Please design the body of a spring balancer that hangs beside a robot's arm. Two nested coil springs stand in it, 172 across, and a piston squeezes them toward the bottom. The pull, 7.1 kN with the arm upright and up to 17.5 kN at full reach, passes from the bottom plug through your part to the lid.

Lid and bottom plug both screw in with M184 × 2 threads, about 20 long, and each has a 6 mm rim that lies on your part's end. Their outer faces are 669 apart. The piston is 179 across and slides on a PTFE band. From the lid's outer face, the band travels between 37 and 328 mm, a few hundred thousand times a year, in grease.

The nearest moving part of the arm passes 104 from the balancer's axis. It is outdoors of all covers, so it gets dust, mop water and knocks. 1,000 a year.

This is a tube in tension with a sliding bore, so it is turned from thick S355 tube and honed. The length is 669 less the two rims: 657.

The bore is 180. That gives the piston 0.5 mm all round, which the band fills, and the springs 4 mm. A PTFE band wears quickly on a rough wall, hence the honing. At each end the first 31 mm are opened out for thread and runout. At the lid the band turns back just there, so it never meets a thread.

The outside is 194, which leaves a 7 mm wall and clears the arm by 7. The weakest section is beside the thread, 5 mm thick: 17,500 N on 2,969 mm² is only 6 MPa. The wall is set by dents and by staying round during honing, since a pinched bore would grip the piston. Both ends are alike, so one setup, turned round, makes both threads.

The springs are never slack. Off the robot they still press the piston against the lid with about 7 kN, and a plug that is unscrewed flies off. Nothing in the can's shape warns of this, so it carries a sign of 100 × 50 on its outside, halfway up and on the side away from the arm: "Springs under load. Do not unscrew the ends." The sign is printed polyester film under a clear laminate, which stands mop water. It is stuck on over the paint, since rivets would need holes through the wall into the bore. It goes on when the balancer is assembled, since only the tightened thread settles which side of the can faces away from the arm.

CAD program (CadQuery, mm):

```python
"""Can. z runs up its axis; z = 0 is the pivot that the balancer hangs from, 66 above the lid's outer face. That face is at z = -66, the bottom plug's at -735."""

import cadquery as cq

CAN_D = 194
CAN_BORE = 180
CAN_THREAD = 184
CAN_TOP = -66
CAN_FOOT = -735
CAN_RIM = 6

CAN_LOW, CAN_HIGH = CAN_FOOT + CAN_RIM, CAN_TOP - CAN_RIM

# half section (r, z)
section = [
    (CAN_THREAD / 2, CAN_LOW),
    (CAN_D / 2 - 0.5, CAN_LOW),
    (CAN_D / 2, CAN_LOW + 0.5),
    (CAN_D / 2, CAN_HIGH - 0.5),
    (CAN_D / 2 - 0.5, CAN_HIGH),
    (CAN_THREAD / 2, CAN_HIGH),
    (CAN_THREAD / 2, CAN_HIGH - 26),
    (91, CAN_HIGH - 26),
    (91, CAN_HIGH - 30),
    (CAN_BORE / 2, CAN_HIGH - 31),
    (CAN_BORE / 2, CAN_LOW + 31),
    (91, CAN_LOW + 30),
    (91, CAN_LOW + 26),
    (CAN_THREAD / 2, CAN_LOW + 26),
]

# once the balancer is assembled, the warning sign is stuck on its outside, halfway up and away from the arm
result = cq.Workplane("XZ").polyline(section).close().revolve(360, (0, 0, 0), (0, 1, 0))
```
